The bowl spindle of a dough mixer ends in a 25 mm shaft with one sprocket on it, and the sprocket's hub is too short to reach the end washer. Fill the gap. From the hub's inner end, zero, the hub runs to 25 mm and the washer clamps at 45. The hub is 42 mm across and the washer 34. The key, 8 mm wide and standing 3 mm proud of the shaft, runs from 4 to 40. An M8 screw clamps everything with up to 17 kN. The piece carries no torque. It turns at 24 rpm in a closed base, where some flour dust gets in. We build 2,000 machines a year, with one in each.

The gap is 20 mm, and the key reaches 15 mm into it. A plain ring would not go on, so the collar has a keyway, cut right through because a broach has to pass.

The keyway reaches 15.8 mm from the axis, 0.3 mm above the key. With the outside at 42 mm, the same as the hub, 5.2 mm of wall remains there. The bore is 25.05 mm, a sliding fit. Zinc on both flanks of the keyway takes about 0.02 mm of its width, so at 8 mm, the same as the key, some collars would jam. The keyway is therefore broached to 8 D10, which is 8.04 to 8.10 mm, and once plated is still at least 0.02 mm wider than the key.

The clamping force passes through the ring under the washer at about 50 MPa. With no torque and no wear, mild steel is enough. The collar is turned from tube, broached, tumbled and zinc plated against the damp and dust of the base.

The part in CadQuery (millimetres):

```python
"""Keyed collar. z = 0 is its face against the sprocket's hub, 25 mm from the brief's zero."""

import cadquery as cq

STACK_L = 45
SHAFT_D = 25
KEY_W = 8
KEY_PLAY = 0.07  # the middle of 8 D10, before plating
KEY_PROUD = 3.3
HUB_D = 42
HUB_L = 25
SHORT_HUB_L = STACK_L - HUB_L


def ring(outer, bore, length, edge=0.5):
    return (
        cq.Workplane("XY")
        .circle(outer / 2)
        .circle(bore / 2)
        .extrude(length)
        .faces("<Z or >Z")
        .edges()
        .chamfer(edge)
    )


def hub_keyway(bore):
    return cq.Workplane("XY").box(bore / 2 + KEY_PROUD, KEY_W + KEY_PLAY, 200, centered=(False, True, True))


COLLAR = ring(HUB_D, SHAFT_D + 0.05, SHORT_HUB_L)

result = COLLAR.cut(hub_keyway(SHAFT_D))
```
